Rain runs over the flat deck of an outdoor robot, and the deck has an opening above the electronics. We want a raised edge round that opening, to keep standing water out whenever the hatch is off, and to back up the hatch's seal when it is on.

The deck is 2 mm mild steel, powder coated after welding. From the middle of the opening's rear edge, the opening runs x 0 to 250 and y ±101, with corner radii of 6. A tongue of deck, y ±23, reaches into it from the rear as far as x 121, with 20 mm radii at its tip. The hatch's underside seats 4 mm above the deck. At the tightest place 12.4 mm of deck is free outside the opening, and a soft seal at least 8 wide must lie there too.

The edge must follow a U-shaped opening without a joint where water could pass. I cut it as one closed ring from 4 mm S235 sheet; a bent strip would need a seam and would be hard to bring round the tongue's corners. Steel lets it be welded to the deck and coated with it.

The ring's inner outline is the opening's own, so the two edges lie flush and can be fused together all round. That weld is also the seal. The section is 4 x 4 mm. The height fills the gap under the hatch, so the ring also stops the hatch from crushing its seal. The width leaves 8.4 mm of the free deck for the seal at the tightest place.

The model, in CadQuery:

```python
"""Kerb. The middle of the opening's rear edge is at x = 186, y = 0; z = 0 is the deck's top."""

import cadquery as cq

PAD_GAP = 4
OPENING_X, OPENING_Y, OPENING_R = (186, 436), 101, 6
TONGUE_X, TONGUE_Y, TONGUE_R = 307, 23, 20  # tip, half width and tip radii of the deck's tongue
KERB_W = 4
KERB_H = PAD_GAP


def both_sides(half):
    """An outline from its half on the +v side."""
    return [*half, *[(u, -v) for u, v in reversed(half)]]


def opening(grow=0):
    """The deck's opening over the electronics, or a larger one that runs round it, as a block KERB_H high."""
    x0, x1, y, r = OPENING_X[0] - grow, OPENING_X[1] + grow, OPENING_Y + grow, OPENING_R + grow
    tip_x, tip_y = TONGUE_X - grow, TONGUE_Y - grow
    return (
        cq.Workplane("XY")
        .polyline(both_sides([(tip_x, tip_y), (x0, tip_y), (x0, y), (x1, y)]))
        .close()
        .extrude(KERB_H)
        .edges("|Z")
        .filter(lambda e: abs(e.Center().x - tip_x) < 0.01)
        .fillet(TONGUE_R - grow)
        .edges("|Z and (<X or >X)")
        .fillet(r)
    )


result = opening(KERB_W).cut(opening())
```
